- Lower floor of an inspection cabinet; carries the electrical equipment. Origin at its centre, y to the rear.
- Lies between corner posts 1,100 mm apart, on three 75 mm wide bearers centred at y −500, 0 and 500.
- M5 fixings:
  - controller (21 kg): x 110/490, y −80/200
  - computers (12 kg each): x −475/−285 and −225/−35, y −80/280
  - backplate: x −400/0/400, y −356
  - earth: (400, −420)
- Mains gland, 22.3 mm hole, at (−480, −420); air fitting, 12.2 mm hole, at (480, −420).
- Cabinet air leaves downward: at least 0.04 m² open, in the free strip from y 300 to 460.
- The underside is hard to reach once the cabinet stands.
- 12 a year.

Equipment has to be screwed down from above, since nobody can hold a nut underneath. That sets the thickness: 5 mm of S235 gives an M5 thread one diameter of engagement, straight in the sheet.

It is also stiff enough. The 21 kg controller, taken as a central load on a strip 360 mm wide across the 425 mm gap between bearers, bends it about 0.4 mm.

The sheet is laser cut, 1,096 mm square, which leaves 2 mm to the posts on each side. Holes are tapped in a jig, and the sheet is welded to its bearers and powder coated with them. For the coating the M5 holes are plugged, and a 12 mm circle round the earth hole is masked on the upper face, since the earth terminal has to lie on bare steel.

For the air, 49 slots of 100 × 10 mm stand side by side at y 385, with 10 mm of metal between them. They open about 0.048 m² and end at y 435, clear of the rear bearer's edge at 462.5.

The part in build123d (millimetres):

```python
"""Floor."""

from build123d import *

HALF = 625  # centre to an outer face
POST = 75
OPENING = 2 * (HALF - POST)
DECK = OPENING - 4
FLOOR_T = 5
FLOOR_SLOT = (100, 10)
FLOOR_SLOT_Y = 385
BUTTON_HOLE, SMALL_HOLE = 22.3, 12.2  # IEC 60947-5-1 and miniature panel holes
BACKPLATE_Y = -330
CONTROLLER, CONTROLLER_AT = (360, 320, 220), (300, 60)
COMPUTER, COMPUTER_AT = (170, 400, 380), [(-380, 100), (-130, 100)]
MAINS_AT = (-480, -420)
EARTH_AT = (400, -420)
AIR_AT = (480, -420)
CUT = Mode.SUBTRACT


def corners(x, y, about=(0, 0)):
    return [(about[0] + i * x, about[1] + j * y) for i in (-1, 1) for j in (-1, 1)]


def slab(w, h, z0, z1, r=0.0, at=((0, 0),), on=Plane.XY, mode=Mode.ADD):
    with BuildSketch(on.offset(z0)) as shape:
        with Locations(*at):
            RectangleRounded(w, h, r) if r else Rectangle(w, h)
    extrude(shape.sketch, amount=z1 - z0, dir=on.z_dir, mode=mode)


def boss(d, z0, z1, at=((0, 0),), on=Plane.XY, mode=Mode.ADD):
    with BuildSketch(on.offset(z0)) as shape:
        with Locations(*at):
            Circle(d / 2)
    extrude(shape.sketch, amount=z1 - z0, dir=on.z_dir, mode=mode)


def holes(d, z0, z1, at=((0, 0),), on=Plane.XY):
    boss(d, z0, z1, at, on, CUT)


def slots(length, width, z0, z1, at, turn=0, on=Plane.XY):
    with BuildSketch(on.offset(z0)) as shape:
        with Locations(*at):
            SlotOverall(length, width, rotation=turn)
    extrude(shape.sketch, amount=z1 - z0, dir=on.z_dir, mode=CUT)


def box_feet(size, at=(0, 0)):
    """Screw holes in the two mounting flanges of a bought case."""
    return corners(size[0] / 2 + 10, size[1] / 2 - 20, at)


BACKPLATE_FEET = [(x, BACKPLATE_Y - 26) for x in (-400, 0, 400)]

with BuildPart() as sheet:
    slab(DECK, DECK, 0, FLOOR_T, 5)
    holes(5, 0, FLOOR_T, [EARTH_AT] + BACKPLATE_FEET + box_feet(CONTROLLER, CONTROLLER_AT) + [p for at in COMPUTER_AT for p in box_feet(COMPUTER, at)])
    holes(BUTTON_HOLE, 0, FLOOR_T, [MAINS_AT])
    holes(SMALL_HOLE, 0, FLOOR_T, [AIR_AT])
    slots(*FLOOR_SLOT, 0, FLOOR_T, [(x, FLOOR_SLOT_Y) for x in range(-480, 481, 2 * FLOOR_SLOT[1])], 90)

result = sheet.part
```
